The housing of a robot's elbow joint joins the upper arm tube to motor, gear and output bearing. From its output face, along the joint axis, it seats a 100 x 13 crossed roller bearing, a gear ring of 85 whose back lies at 36 (twelve M4 on a 75 circle), and a motor case with a 66 pilot and a 100 body on a face at 47 (three M4 on 92.5, the first 80° from the tube, anticlockwise as seen from the far end). A 120 mm clamp ring covers the output face, with eight M4 on 109. Inside, a 104 mm carrier must pass from the far end. A cover band, 120 outside and 110 inside, meets that end on a plane crossing the axis at 111 and rising 21° toward the tube. The tube's axis is square to the joint's, at 66; its 87.9 mm spigot enters 15.5 deep from a face 79 out, with eight radial M4 at 5.5 and a 3 mm clocking pin, 3 in from that face on the side of the output face. Joint torque peaks at 204 N m from the motor, and at 270 when the brake slips; indoor dust; 50 a year.

A T of two hollow barrels with an inner web suits a casting: it is sand cast in A356 round one core, and only seats, socket and rim are milled.

The main barrel is 120 across. Its wall is 10 at the bearing, which gives the clamp ring's M4 threads metal on both sides, and thins to 5 round the motor. The 110 bore left there clears the carrier by 3 mm. An 11 mm web takes the gear ring's screws from one side and centres the motor case from the other.

The port is 98 across and blends into the barrel with an 8 mm radius. Its weakest section is the socket, 96 by 88 under a rubber band's seat. There the brake's 270 N m makes 10.6 MPa, or about 13 with the eight countersinks taken off. A notch in the mouth takes the tube's pin. An opening behind the socket, 80 wide and 57 high, lets the cables through.

The part in build123d (millimetres):

```python
"""Elbow housing."""

from types import SimpleNamespace as Sizes
from build123d import *

PITCH = {2: 0.4, 2.5: 0.45, 3: 0.5, 4: 0.7, 5: 0.8, 6: 1, 8: 1.25, 10: 1.5, 12: 1.75, 16: 2}
CLEAR = {2.5: 2.9, 3: 3.4, 4: 4.5, 5: 5.5, 6: 6.6, 8: 9, 10: 11}
SINK = 2.24  # ISO 10642 head over thread diameter
POINT = 0.3  # height of a 118 degree drill point over its diameter
SEAM_GAP = 0.5
LARGE = Sizes(
    name="Large", d=120, wall=5, length=150, port_z=66, blend=8, rim=(111, 21), band_top=(121, 15), crown=111, badge=84, bevel=7, cap_pillar=15,
    screw=4, ring=4, ring_circle=109, ring_bore=90, roller=(70, 85, 100, 13), relief=92, neck=80, nut=82, hub_bore=64,
    spigot=100, spigot_depth=16, recess=(74, 10), gear=25, spline=(63, 85, 10), spline_circle=75, spline_screw=20,
    boss=44, boss_circle=34, boss_screw=6, boss_length=20, boss_dowel=16, web=(36, 47), pilot=66, floor=5, case=100, case_circle=92.5, mount_screw=60,
    stator=(52, 85, 38), shaft=30, shaft_bore=21, bearing=42, tube=(18, 20), wheel=27, pillar_radius=48, flat=45, bundle=4.6,
    nose=26, nose_clip=(24.9, 1.2), bore_clip=(43.2, 1.5), tube_hub=(24, 2, 49), tube_bearing=27, tube_seal=(26, 4), clutch_newtons=175,
    rated=125, peak=204, speed=180, watts=530, amps=11, bus_amps=11, phases="WVUWVU")
SMALL = Sizes(
    name="Small", d=88, wall=4, length=114, port_z=48, blend=5, rim=(79, 24), band_top=(86, 19), crown=83, badge=59, bevel=4, cap_pillar=12,
    screw=3, ring=3, ring_circle=77, ring_bore=61, roller=(50, 59, 66, 8), relief=62, neck=55, nut=58, hub_bore=45,
    spigot=70, spigot_depth=12, recess=(48, 7), gear=17, spline=(44, 60, 6.5), spline_circle=54, spline_screw=12,
    boss=31, boss_circle=23, boss_screw=4, boss_length=12, boss_dowel=12, web=(25, 32), pilot=46, floor=9, case=64, case_circle=57, mount_screw=40,
    stator=(31, 50, 18), shaft=20, shaft_bore=13, bearing=32, tube=(10, 12), wheel=20, pillar_radius=34, flat=32, bundle=3.5,
    nose=17, nose_clip=(16.2, 1), bore_clip=(33, 1.5), tube_hub=(15, 1.5, 34), tube_bearing=18, tube_seal=(16, 3), clutch_newtons=60,
    rated=24, peak=54, speed=225, watts=150, amps=2.8, bus_amps=4, phases="WWVVUU")
SEAL_WIDTH = 4
CARRIER_THICK, CARRIER_PILOT, PILLAR, BOARD_THICK = 6, 3, 20, 1.6
CORE_ROUND = 2
SEAM_SCREWS = 8
RING_SCREWS = 8
SPLINE_SCREWS = 12
MOUNT_ANGLE = 80
SPLINE_SEAT = 6
MOUNT_SUNK = 4
LINK_EYE = 2.2
for j in (LARGE, SMALL):
    j.seam = j.ring + SEAM_GAP
    j.motor_z = j.web[1] + j.floor
    j.front_z = j.web[0] + SEAL_WIDTH + 2
    j.stator_z = j.motor_z + 1
    j.rear_z = j.stator_z + j.stator[2] + 1
    j.case_end = j.rear_z + CARRIER_PILOT
    j.deck = j.case_end + CARRIER_THICK
    j.board_z = j.deck + PILLAR
    j.board_radius = j.pillar_radius + 4
    j.spline_z = j.web[0] - j.spline[2]
    j.nose_z = j.spline_z - 6
    j.cam_z = (j.nose_z + 3, j.web[0] - 0.5)
    j.sleeve, j.clutch = j.shaft + 5, j.shaft + 12
    j.board_top = j.board_z + BOARD_THICK
    j.eye_y = j.bundle / 2 + LINK_EYE / 2 + 0.7
BAND_THICK = 1
ELBOW_PORT = Sizes(d=98, spigot=88, depth=16, screw=4, length=10, screw_z=5.5, band=11.5, x=79)
DOWEL_IN = 6
NOTCH = (3.03, 5)
UP = (Align.CENTER, Align.CENTER, Align.MIN)
X = Vector(1, 0, 0)
Z = Vector(0, 0, 1)
FLIP = Rot(180, 0, 0)
CUT = Mode.SUBTRACT


def bolt_circle(d, count, z=0, start=0, way=1):
    """Places on a circle, looking up or down."""
    return [Rot(0, 0, start + 360 * k / count) * Pos(d / 2, 0, z) * (Location() if way > 0 else FLIP) for k in range(count)]


def radial(r, z, *angles):
    """Places on a cylinder, looking outward."""
    return [Rot(0, 0, a) * Pos(r, 0, z) * Rot(0, 90, 0) for a in angles]


def half_section(points, edge=0.4):
    """The sketch of a turned piece from (diameter, z). Square outside corners are broken by edge, or by a third number."""
    corners = [Vector(p[0] / 2, p[1]) for p in points]
    sense = sum(a.cross(b).Z for a, b in zip(corners, corners[1:] + corners[:1]))
    outline = []
    for k, here in enumerate(corners):
        back, on = corners[k - 1] - here, corners[(k + 1) % len(corners)] - here
        size = points[k][2] if len(points[k]) > 2 else edge
        square = abs(back.dot(on)) < 1e-6 and on.cross(back).Z * sense > 0 and here.X > 0
        if size and square and min(back.length, on.length) > 2.2 * size:
            outline += [here + back.normalized() * size, here + on.normalized() * size]
        else:
            outline.append(here)
    return Plane.XZ * Face(Wire.make_polygon(outline))


def turned(points, edge=0.4, mode=Mode.ADD):
    """Revolves a half section about z, at each current place."""
    add(Solid.revolve(half_section(points, edge), 360, Axis.Z), mode=mode)


def ring(bore, d, z0, z1, edge=0, mode=Mode.ADD):
    turned([(bore, z0), (d, z0), (d, z1), (bore, z1)], edge, mode)


def block(x0, x1, y0, y1, z0, z1, mode=Mode.ADD):
    with Locations((x0, y0, z0)):
        Box(x1 - x0, y1 - y0, z1 - z0, align=Align.MIN, mode=mode)


def drilled(places, d, depth, blind=False):
    """Plain holes; a blind one ends in the drill's point."""
    with Locations(*places):
        turned([(0, 0.5), (d, 0.5), (d, -depth), (0, -depth - blind * POINT * d)], 0, CUT)


def tapped(places, size, depth):
    """Blind threads, drilled three pitches deeper."""
    core, floor = round(size - PITCH[size], 1), depth + 3 * PITCH[size]
    with Locations(*places):
        turned([(0, 0), (size, 0), (size, -depth), (core, -depth), (core, -floor), (0, -floor - POINT * core)], 0, CUT)


def reamed(places, d, depth):
    """Blind dowel holes, drilled 0.2 smaller and 0.5 deeper."""
    with Locations(*places):
        turned([(0, 0), (d, 0), (d, -depth), (d - 0.2, -depth), (d - 0.2, -depth - 0.5), (0, -depth - 0.5 - POINT * (d - 0.2))], 0, CUT)


def countersunk(places, size, depth):
    head, clear = SINK * size, CLEAR[size]
    with Locations(*places):
        turned([(0, 0.5), (head + 1, 0.5), (clear, (clear - head) / 2), (clear, -depth), (0, -depth)], 0, CUT)


def slant(z, angle):
    """The plane of the housing's rim, rising toward the port."""
    return Plane(Pos(0, 0, z) * Rot(0, -angle, 0))


def port_place(j, port):
    """A housing's side socket: z points into it, x toward its notch, on the side of the output face."""
    return Plane((port.x, 0, j.port_z), x_dir=-Z, z_dir=-X).location


def seam_places(s, r):
    return radial(r, s.screw_z, *[360 * (k + 0.5) / SEAM_SCREWS for k in range(SEAM_SCREWS)])


def seam_screws(s):
    """The heads lie a little under the band's seat."""
    return seam_places(s, s.d / 2 - BAND_THICK - 0.2)


def socket(place, s, dowel=True, notch=False):
    """Cuts a socket: bore with lead-in, band seat and radial screw holes. The dowel hole in its floor clocks an output flange, the notch a link tube."""
    with Locations(place):
        turned([(0, 0), (s.spigot + 1.6, 0), (s.spigot, 0.8), (s.spigot, s.depth), (0, s.depth)], 0, CUT)
        ring(s.d - 2 * BAND_THICK, s.d + 4, 0, s.band, mode=CUT)
        if notch:
            block(0, s.d / 2, -NOTCH[0] / 2, NOTCH[0] / 2, 0, NOTCH[1], CUT)
    countersunk([place * p for p in seam_screws(s)], s.screw, (s.d - s.spigot) / 2)
    if dowel:
        reamed([place * Pos(s.spigot / 2 - DOWEL_IN, 0, s.depth) * FLIP], s.screw + 0.05, s.screw + 0.5)


def housing_skin(j, port, stock=0):
    """Barrel and side port, blended, up to the slanted rim; stock lengthens the faces that are machined."""
    with BuildPart() as skin:
        with Locations(Pos(0, 0, -stock) * Rot(0, 0, 180)):
            Cylinder(j.d / 2, j.length, align=UP)
        with Locations(Pos(0, 0, j.port_z) * Rot(0, 90, 0)):
            Cylinder(port.d / 2, port.x + stock, align=UP)
        fillet(skin.edges().filter_by(GeomType.BSPLINE), j.blend)
        split(bisect_by=slant(j.rim[0] + stock, j.rim[1]), keep=Keep.BOTTOM)
    return skin.part


def housing_room(j, port, stock=0):
    """The cored room round the motor, and the cable way from it into the port."""
    with BuildPart() as room:
        with Locations(Pos(0, 0, j.web[1] + stock) * Rot(0, 0, 180)):
            Cylinder(j.d / 2 - j.wall, j.length - j.web[1] - stock, align=UP)
        fillet(room.edges().sort_by(Axis.Z)[0], CORE_ROUND)
        with Locations(Pos(0, 0, j.port_z) * Rot(0, 90, 0)):
            Cylinder(port.spigot / 2 - 4, port.x, align=UP)
        split(bisect_by=Plane.XY.offset(j.web[1] + stock))
    return room.part


def ring_screws(j, z):
    return bolt_circle(j.ring_circle, RING_SCREWS, z, 180 / RING_SCREWS, -1)


def spline_screws(j, z):
    return bolt_circle(j.spline_circle, SPLINE_SCREWS, z, MOUNT_ANGLE + 180 / SPLINE_SCREWS, -1)


def mount_screws(j, z):
    return bolt_circle(j.case_circle, 3, z, MOUNT_ANGLE)


j = LARGE
port = ELBOW_PORT

seat, width, spline = j.roller[2], j.roller[3], j.spline[1]
with BuildPart() as housing:
    add(housing_skin(j, port))
    add(housing_room(j, port, 2), mode=CUT)
    # seats of output bearing, circular spline and motor case
    turned([(0, 0), (seat + 1, 0), (seat, 0.5), (seat, width), (j.relief, width), (j.relief, j.web[0] - SPLINE_SEAT), (spline, j.web[0] - SPLINE_SEAT),
            (spline, j.web[0]), (j.pilot, j.web[0]), (j.pilot, j.web[1]), (j.case + 2, j.web[1]), (j.case + 2, j.web[1] + 3), (0, j.web[1] + 3)], 0, CUT)
    socket(port_place(j, port), port, dowel=port is not ELBOW_PORT, notch=True)
    tapped(ring_screws(j, 0), j.screw, 2 * j.screw + 2)
    drilled(spline_screws(j, j.web[0]), j.screw, j.web[1] - j.web[0])
    if j.case_circle < spline:
        drilled(mount_screws(j, j.web[1]), j.screw, j.web[1] - j.web[0])
    else:
        tapped(mount_screws(j, j.web[1]), j.screw, j.web[1] + j.mount_screw + MOUNT_SUNK - j.deck + 1.1)

result = housing.part
```
